Six copper hoops round the rear end of a generator's winding collect its current. Each needs a connector that closes the hoop and passes its 696 A on to two cables.

Radii are from the shaft axis. A hoop is 10 mm rod bent to a radius of 253 mm, and its two ends meet inside your part. The next hoops lie 16.5 mm away on either side and are 10.8 mm thick with their coating. Neighbouring connectors stand at least 11.25° further round.

The two cables, 120 mm² each, need 17 mm bores. They must leave toward the rear, over the other hoops, because the finished stator is pushed rear end first through a frame with an inside radius of 285.6 mm. Your part gets a wrap of insulating tape, 1.5 mm thick, which must pass too.

Joints are made on the bench, before the hoop goes near the winding, so heat is allowed. In service expect up to 180 °C and vibration. 3,000 a year.

The cables are thicker than the space between the hoops, so the connector is a wide head on a narrow foot. It is ETP copper, sawn from bevelled bar and milled. Hoop and cables are brazed in together, since a clamped joint could loosen with heat and vibration.

The foot is grooved from below, 10.2 mm wide and 10 mm deep, and sits over both hoop ends. It is 20 mm long: over that length the hoop curves away from the straight groove by 0.2 mm, which filler bridges; over the head's 42 mm it would be 0.9 mm. It is 14 mm thick at its base and widens upward. At the full 20 mm only 1.1 mm would remain to the next hoop, too little for the tape. Above the groove, 696 A on 20 x 18.8 mm is 1.9 A/mm².

The head has two sockets, 15 mm deep, opening to the rear. Their lower edges clear the coated hoops by 3.6 mm. Taped, the head's corners pass the frame by 2.7 mm.

The model, in OpenSCAD:

```openscad
// Hoop flag. z = 0 is the hoop's inner edge, 248 from the shaft axis; z points away from the shaft and x to the rear.

$fn = 96;

HOOP_D = 10;
HOOP_PLAY = 0.2;
FLAG_W = 42;
FLAG_T = 20;
FLAG_H = 32.5;
FLAG_FOOT_W = 20;
FLAG_FOOT_T = 14;
FLAG_FOOT_H = 12.5;
SOCKET_D = 17;
SOCKET_PITCH = 22;
SOCKET_DEPTH = 15;
SOCKET_H = (FLAG_FOOT_H + FLAG_H) / 2;
eps = 0.01;


module rounded(length, width, r) {
    offset(r = r)
        square([length - 2 * r, width - 2 * r], center = true);
}

module flag_outline() {
    polygon([
        [FLAG_FOOT_T / 2, 0],
        [FLAG_T / 2, FLAG_FOOT_H],
        [FLAG_T / 2, FLAG_H],
        [-FLAG_T / 2, FLAG_H],
        [-FLAG_T / 2, FLAG_FOOT_H],
        [-FLAG_FOOT_T / 2, 0]
    ]);
}

// A head on a narrow foot, which lifts it clear of the next hoops.
module flag_body() {
    difference() {
        rotate([90, 0, 0])
            linear_extrude(FLAG_W, center = true)
                flag_outline();
        for (k = [-1, 1])
            translate([-FLAG_T, k * (FLAG_FOOT_W + FLAG_W) / 2 - FLAG_W / 2, -eps])
                cube([2 * FLAG_T, FLAG_W, FLAG_FOOT_H + eps]);
    }
}

// They open to the rear, so that the cables stay within the frame's inside radius while the stator is pushed in.
module flag_sockets() {
    for (k = [-1, 1])
        translate([FLAG_T / 2 - SOCKET_DEPTH, k * SOCKET_PITCH / 2, SOCKET_H])
            rotate([0, 90, 0])
                cylinder(d = SOCKET_D, h = SOCKET_DEPTH + eps);
}


difference() {
    flag_body();
    flag_sockets();
    rotate([90, 0, 0])
        linear_extrude(FLAG_FOOT_W + 2 * eps, center = true)
            rounded(HOOP_D + HOOP_PLAY, 2 * HOOP_D, HOOP_D / 2);
}
```
